Datum: midway between the rotors, nose to -x, z = 0 at the body's underside.

- Job: joins a quadcopter's two arms; houses battery and boards.
- Arms: 10 mm square tubes across x = ±85, tops at z = 25. M3 screws at y = ±22.5 (front) and ±13 (rear).
- Lid at z = 25: M3 at (-76, ±33), (76, ±23), (94, ±23). Deck at z = 0: M3 at (-31, ±33.5). Through bolts at (-31, ±22.5).
- Battery: 106 x 35 x 35 mm, pushed up from below without tools, behind the boards. A 15 mm strap round it, through the lid at (32.5, ±19.5), holds it up.
- Boards: 38 mm square about x = -60; a row of sockets from x = -60 to -41 reaches y = 41.5. On each side an aerial or its lead runs aft near y = ±33, above z = 14.
- Three 1.8 mm leads a side run forward from the rear arm, apart from the battery.
- Tail leg's peg: 10 x 12 mm, 12 high, from x = 81; M3 screw from behind at y = 0, z = 6. Camera mount: 15.4 mm wide, on the nose at z = 24; 2.2 mm tapping screw at (-99.5, -4).
- Load: 0.98 N m twist between the arms. -20 to +40 °C.
- 200 a year.

Two hundred a year do not pay for a mould, and this shape has ducts and pockets from several sides. It is printed in PETG, which stands a hot day better than PLA.

The arms drop into open saddles 10.6 mm wide, and the lid closes them. Round the boards the wall is 2.4 mm, since lid and deck make a closed box there. The battery's bay must stay open below, so its side walls are 5 to 10 mm thick to carry the twist. The bay is 37 mm wide, with lead-ins at its mouth.

Those thick walls also hold the rear leads. Each has a duct 2.1 mm wide with a 1.5 mm mouth, so the 1.8 mm leads are pressed in and stay. A 2 mm bulkhead parts battery and boards, with a window for reaching the plugs.

A notch in the right wall frees the sockets. Ten M3 screws go into 4 mm holes for melted-in brass inserts, because threads in plastic would wear.

The part in CadQuery (millimetres):

```python
"""Shell. Built in place: x and y are the brief's, but the underside lies on z = 33, so every z is 33 more than in the brief. The arms lie in its saddles and the top plate inside its lips; plate and deck close its front half to a box."""

import math

import cadquery as cq

MOTOR_X = 85
SIDES = (-1, 1)
M3_WIDE = 3.4
INSERT_D = 4
LONG_INSERT = 6
TAPPING_L = 9.5
TAPPING_PILOT = 1.7
MOUTH = 0.3  # lead-in of the holes for inserts
ARM = 10
ARM_Z = 48
ARM_TOP = ARM_Z + ARM
REAR_SCREW_Y = 13  # the rear arm's screws pass its upper wall and clamp the lower one to the shell
TUNNEL_Y = 20.9
NOSE_X = -97
TAIL_X = 97.5
FLANK = [(-68, 38, 15), (-56, 41, 20), (-27, 41, 25), (-5, 27.3, 25), (70, 21.5, 8)]  # x, y, corner radius
PLATE_NOSE = [(-86.5, 12, 3), (-90, 16, 2), (NOSE_X, 16, 1.5), (NOSE_X, 38, 4)]
PLATE_TAIL = [(78, 33, 5), (90, 33, 5), (TAIL_X, 25, 6)]
WAIST_SLOT = (32.5, 19.5, 16, 2.5)  # x, y, length, width; the battery's strap passes here
ARCH_Y, BODY_BOLT_X = 22.5, -31  # the bolts through the front arm and the body stand on this line
PLATE_SCREWS = [(-76, 33), (MOTOR_X - 9, 23), (MOTOR_X + 9, 23)]
SHELL_Z, WALL, LIP, LIP_H, LIP_X, FIT = 33, 2.4, 1.3, 1.75, (-68, 66), 0.3
SHELL_TAIL = [(77, 31, 5), (91, 31, 5), (TAIL_X, 25, 6)]
CHIN_Y, CHIN_Z, WING_Z, CHIN_R, CHIN_BLEND = 25.5, 42, 47, 1.5, 6
LOUVRE_X, LOUVRE_PITCH, LOUVRES, LOUVRE_Z, LOUVRE_L, LOUVRE_W, LOUVRE_DEPTH, LOUVRE_SLANT = 11.5, 5, 10, 47.5, 20, 2.4, 0.7, 30
BOSS_D, BOSS_H, BOSS_TAPER, BOSS_LEAN = 8, 9, 9, (-4.3, 4.3)
SADDLE_Y = (18, 23.5)  # inner faces of the front and rear saddles
TAIL_NOTCH_Y, TAIL_NOTCH = 27, (5, 12, 4.5)
BAY_X, BAY_Y, BAY_LEAD_IN, BULKHEAD_T = (-32, 78.5), 18.5, (1, 3), 2  # the battery's bay is open below; the thick walls beside it take the twist between the arms
PLUG_WINDOW, WEB_NOTCH = (21, 36), (33.5, 7, 46.5)  # in the bulkhead: width and sill at the plugs; y, width and sill at the aerials
DUCT = [(MOTOR_X, TUNNEL_Y), (60, TUNNEL_Y), (-36, 28.3)]  # the rear motor leads lie in each side wall, apart from the battery
DUCT_W, DUCT_MOUTH, DUCT_Z = 2.1, 1.5, (35.5, 44)  # they are pressed up into it through its narrow mouth
STRAP_WAY_Y, STRAP_RELIEF_Z, LEAD_POCKET_Y = 20, 46, 19.2
PORT_Z, PORT_PLAY = 40, 0.75  # the flight controller's sockets stand in a notch of the right wall
LEDGE_W, LEDGE_OUT, LEDGE_LAND, LEDGE_DROP, LEDGE_Z = 16, 7, 3, 12.5, ARM_TOP - 1
DECK_SCREW = (BODY_BOLT_X, 33.5)
TAIL_LEG_X = 81
TAIL_LEG_W = 12
TENON_L = 10
TAIL_SCREW_Z = 6
FOOT_T = 3.2
FOOT_SCREW = (-99.5, -4)
STACK_X = -60
BOARD = 38
TONGUE_W = 19
TONGUE_Y = 41.5
TONGUE_X = (BOARD - TONGUE_W) / 2
HEIGHT = ARM_TOP - SHELL_Z
UP, UP_AND_BACK = (True, True, False), (False, True, False)  # how boxes stand on their origin


def rounded(corners, z):
    """A closed outline at height z through corners (x, y, radius), ready to extrude."""
    face = cq.Face.makeFromWires(cq.Wire.makePolygon([cq.Vector(x, y, z) for x, y, _ in corners], close=True))
    for x, y, r in corners:
        if r:
            corner = min(face.Vertices(), key=lambda v: (v.Center() - cq.Vector(x, y, z)).Length)
            face = face.fillet2D(r, [corner])
    return cq.Workplane(obj=face.outerWire()).toPending()


def both_sides(half):
    """Corners of the +y half, and their mirror images."""
    return half + [(x, -y, r) for x, y, r in reversed(half)]


def pairs(points):
    return [(x, side * y) for x, y in points for side in SIDES]


def level(z):
    return cq.Workplane("XY", origin=(0, 0, z))


def duct_y(x):
    """The middle of the slanted part of the right duct."""
    (x1, y1), (x2, y2) = DUCT[1:]
    return y1 + (y2 - y1) * (x - x1) / (x2 - x1)


def rails(width, z, height, radius=100):
    """A band with round ends along the duct's line with its rounded bend, in both side walls."""
    start, (x1, y1), (x2, y2) = DUCT
    bend = math.atan2(y2 - y1, x1 - x2)
    reach = radius * math.tan(bend / 2)
    band = (
        level(z)
        .moveTo(*start)
        .lineTo(x1 + reach, y1)
        .tangentArcPoint((x1 - reach * math.cos(bend), y1 + reach * math.sin(bend)), relative=False)
        .lineTo(x2, y2)
        .offset2D(width / 2)
        .extrude(height)
    )
    return band.union(band.mirror("XZ"))


def louvres(outside):
    """The slanted grooves in both flanks, at an even depth under the outline."""
    return (
        cq.Workplane("XZ")
        .pushPoints([(LOUVRE_X + k * LOUVRE_PITCH, LOUVRE_Z) for k in range(LOUVRES)])
        .slot2D(LOUVRE_L, LOUVRE_W, 90 + LOUVRE_SLANT)
        .extrude(50, both=True)
        .cut(rounded(outside, SHELL_Z).offset2D(-LOUVRE_DEPTH).extrude(HEIGHT))
    )


def shell_rooms(outside):
    """The boards' room, a pocket in each shoulder, the battery's bay with the strap's ways, and a pocket for the leads under each side of the rear arm."""
    shoulder = [(x, duct_y(x) - DUCT_W / 2) for x in (BAY_X[0], FLANK[3][0])] + [(x, PLATE_NOSE[-1][1] + BOSS_D) for x in (FLANK[3][0], BAY_X[0])]
    shoulder = level(SHELL_Z).polyline(shoulder).close().extrude(HEIGHT)
    beside_saddles = level(SHELL_Z).pushPoints(pairs([(-MOTOR_X + ARM / 2 - 15, SADDLE_Y[0] + 20)])).rect(30, 40).extrude(HEIGHT)
    open_ = (
        cq.Workplane(origin=(BAY_X[0] - BULKHEAD_T - 100, 0, SHELL_Z))
        .box(100, 100, HEIGHT, centered=UP_AND_BACK)
        .cut(beside_saddles)
        .union(shoulder)
        .union(shoulder.mirror("XZ"))
    )
    bay = cq.Workplane(origin=(BAY_X[0], 0, SHELL_Z)).box(BAY_X[1] - BAY_X[0], 2 * BAY_Y, HEIGHT, centered=UP_AND_BACK)
    strap_way = (
        cq.Workplane(origin=(WAIST_SLOT[0], 0, SHELL_Z))
        .box(WAIST_SLOT[2] + 1, 2 * STRAP_WAY_Y, HEIGHT, centered=UP)
        .edges("|Z")
        .fillet(1)
    )
    lead_pockets = (
        level(SHELL_Z)
        .pushPoints(pairs([(MOTOR_X, (LEAD_POCKET_Y + SADDLE_Y[1]) / 2)]))
        .rect(ARM - 1, SADDLE_Y[1] - LEAD_POCKET_Y)
        .extrude(HEIGHT)
    )
    return (
        rounded(outside, SHELL_Z)
        .offset2D(-WALL)
        .extrude(HEIGHT)
        .intersect(open_)
        .union(bay)
        .union(strap_way)
        .union(lead_pockets)
    )


def beside_chin():
    """What is cut from the nose: the chin is narrower than the wings that hold the arm."""
    wing_y, length = PLATE_NOSE[-1][1], -MOTOR_X + WALL - NOSE_X
    half = [(CHIN_Y, SHELL_Z), (CHIN_Y, CHIN_Z), (2 * wing_y - CHIN_Y, 2 * WING_Z - CHIN_Z)]
    chin = (
        cq.Workplane("YZ", origin=(NOSE_X, 0, 0))
        .polyline(half + [(-y, z) for y, z in reversed(half)])
        .close()
        .extrude(length)
        .edges("|X")
        .filter(lambda e: abs(e.Center().z - CHIN_Z) < 0.1)
        .fillet(CHIN_BLEND)
        .faces("<X")
        .edges("not |Y")
        .fillet(CHIN_R)
    )
    return cq.Workplane(origin=(NOSE_X, 0, SHELL_Z)).box(length, 100, WING_Z - SHELL_Z, centered=UP_AND_BACK).cut(chin)


ARM_BOLTS, BODY_BOLTS = (pairs([(x, ARCH_Y)]) for x in (-MOTOR_X, BODY_BOLT_X))
DECK_SCREWS, REAR_ARM_SCREWS = pairs([DECK_SCREW]), pairs([(MOTOR_X, REAR_SCREW_Y)])

outside = both_sides([PLATE_NOSE[-1]] + [(x, y + LIP + FIT, r) for x, y, r in FLANK] + SHELL_TAIL)
plate = both_sides(PLATE_NOSE + FLANK + PLATE_TAIL)
saddle = ARM / 2 + FIT
lead_out, lead_up = BAY_LEAD_IN

shell = rounded(outside, SHELL_Z).extrude(HEIGHT).cut(beside_chin()).cut(shell_rooms(outside))

# the tail is solid only up to the rear arm
shell = shell.cut(
    cq.Workplane(origin=(MOTOR_X, 0, ARM_Z)).box(TAIL_X - WALL - MOTOR_X, 2 * PLATE_SCREWS[2][1] - BOSS_D, ARM, centered=UP_AND_BACK)
)

# lips
lips = (
    rounded(outside, ARM_TOP)
    .extrude(LIP_H)
    .cut(rounded(plate, ARM_TOP).offset2D(FIT).extrude(LIP_H))
    .intersect(cq.Workplane(origin=(LIP_X[0], 0, ARM_TOP)).box(LIP_X[1] - LIP_X[0], 100, LIP_H, centered=UP_AND_BACK))
)
shell = shell.union(lips)

# hanging bosses, tapered into the wall
for side, (x, y) in zip(SIDES, pairs(PLATE_SCREWS[:1])):
    boss = cq.Workplane(origin=(x, y, ARM_TOP)).circle(BOSS_D / 2).extrude(-BOSS_H)
    taper = (
        cq.Workplane(origin=(x, y, ARM_TOP - BOSS_H))
        .circle(BOSS_D / 2)
        .workplane(offset=-BOSS_TAPER)
        .center(BOSS_LEAN[0], side * BOSS_LEAN[1])
        .circle(0.6)
        .loft()
    )
    shell = shell.union(boss).union(taper)

# columns round the body bolts
shell = shell.union(level(SHELL_Z).pushPoints(BODY_BOLTS).circle(BOSS_D / 2 - 0.1).extrude(HEIGHT))
shell = shell.union(level(SHELL_Z).pushPoints(DECK_SCREWS).circle(BOSS_D / 2).extrude(BOSS_H))

# a finger reaches the stack's rear plugs from the empty bay
shell = shell.cut(
    cq.Workplane(origin=(BAY_X[0] - 2 * BULKHEAD_T, 0, PLUG_WINDOW[1])).box(2 * BULKHEAD_T, PLUG_WINDOW[0], ARM_TOP, centered=UP_AND_BACK)
)
shell = shell.cut(
    level(WEB_NOTCH[2]).pushPoints(pairs([(BAY_X[0] - BULKHEAD_T, WEB_NOTCH[0])])).rect(2 * BULKHEAD_T, WEB_NOTCH[1]).extrude(ARM_TOP)
)

# room for the strap under the plate's slots
shell = shell.cut(
    cq.Workplane(origin=(WAIST_SLOT[0], 0, STRAP_RELIEF_Z)).box(WAIST_SLOT[2] + 1, 2 * WAIST_SLOT[1] + WAIST_SLOT[3], ARM_TOP, centered=UP)
)

# the bay's lead-ins
shell = shell.cut(
    cq.Workplane("YZ", origin=(BAY_X[0], 0, SHELL_Z))
    .polyline([(-BAY_Y - lead_out, 0), (BAY_Y + lead_out, 0), (BAY_Y, lead_up), (-BAY_Y, lead_up)])
    .close()
    .extrude(WAIST_SLOT[0] - BAY_X[0])
)
shell = shell.cut(
    cq.Workplane("XZ", origin=(BAY_X[1], 0, SHELL_Z))
    .polyline([(0, 0), (lead_out, 0), (0, lead_up)])
    .close()
    .extrude(BAY_Y - lead_out, both=True)
)

shell = shell.cut(rails(DUCT_W, DUCT_Z[0], DUCT_Z[1] - DUCT_Z[0]))
shell = shell.cut(rails(DUCT_MOUTH, SHELL_Z, DUCT_Z[0] - SHELL_Z))

# mortise; the screw draws the tenon against its rear face
shell = shell.cut(
    cq.Workplane(origin=(TAIL_LEG_X - FIT, 0, SHELL_Z)).box(TENON_L + FIT, TAIL_LEG_W + FIT, ARM_Z - SHELL_Z, centered=UP_AND_BACK)
)
shell = shell.cut(
    cq.Workplane("YZ", origin=(TAIL_X, 0, SHELL_Z + TAIL_SCREW_Z)).circle(M3_WIDE / 2).extrude(-(TAIL_X - TAIL_LEG_X - TENON_L))
)

# ledge for the camera mount
ledge = (
    cq.Workplane("XZ")
    .polyline([
        (NOSE_X + 1, LEDGE_Z),
        (NOSE_X - LEDGE_OUT, LEDGE_Z),
        (NOSE_X - LEDGE_OUT, LEDGE_Z - LEDGE_LAND),
        (NOSE_X, LEDGE_Z - LEDGE_DROP),
        (NOSE_X + 1, LEDGE_Z - LEDGE_DROP),
    ])
    .close()
    .extrude(LEDGE_W / 2 - 1, both=True)
)
shell = shell.union(ledge)
shell = shell.cut(cq.Workplane(origin=(NOSE_X, 0, LEDGE_Z)).box(3 * WALL, LEDGE_W, 5, centered=UP))
shell = shell.cut(level(LEDGE_Z).pushPoints([FOOT_SCREW]).circle(TAPPING_PILOT / 2).extrude(-(TAPPING_L - FOOT_T + 0.6)))

# saddles, with a lead-in
for side in SIDES:
    shell = shell.cut(
        cq.Workplane("XZ", origin=(side * MOTOR_X, 0, ARM_Z))
        .polyline([(-saddle, 0), (saddle, 0), (saddle, ARM - 0.4), (saddle + 0.4, ARM), (-saddle - 0.4, ARM), (-saddle, ARM - 0.4)])
        .close()
        .extrude(50, both=True)
    )

# notches under the rear saddles
shell = shell.cut(level(SHELL_Z).pushPoints(pairs([(MOTOR_X, TAIL_NOTCH_Y)])).rect(*TAIL_NOTCH[:2]).extrude(TAIL_NOTCH[2]))
shell = shell.cut(louvres(outside))
shell = shell.cut(
    cq.Workplane(origin=(STACK_X + TONGUE_X, TONGUE_Y, PORT_Z)).box(TONGUE_W + 2 * PORT_PLAY, 3 * WALL, ARM_TOP, centered=UP)
)

screw_hole = (INSERT_D, INSERT_D + 2 * MOUTH, 90, LONG_INSERT + 1.5)
underside = cq.Workplane(cq.Plane(origin=(0, 0, SHELL_Z), xDir=(1, 0, 0), normal=(0, 0, -1)))
shell = shell.copyWorkplane(level(ARM_TOP)).pushPoints(pairs(PLATE_SCREWS)).cskHole(*screw_hole)
shell = shell.copyWorkplane(level(ARM_Z)).pushPoints(REAR_ARM_SCREWS).cskHole(*screw_hole)
shell = shell.copyWorkplane(underside).pushPoints(DECK_SCREWS).cskHole(*screw_hole)
shell = shell.copyWorkplane(level(ARM_TOP)).pushPoints(ARM_BOLTS + BODY_BOLTS).hole(M3_WIDE, HEIGHT)

result = shell
```
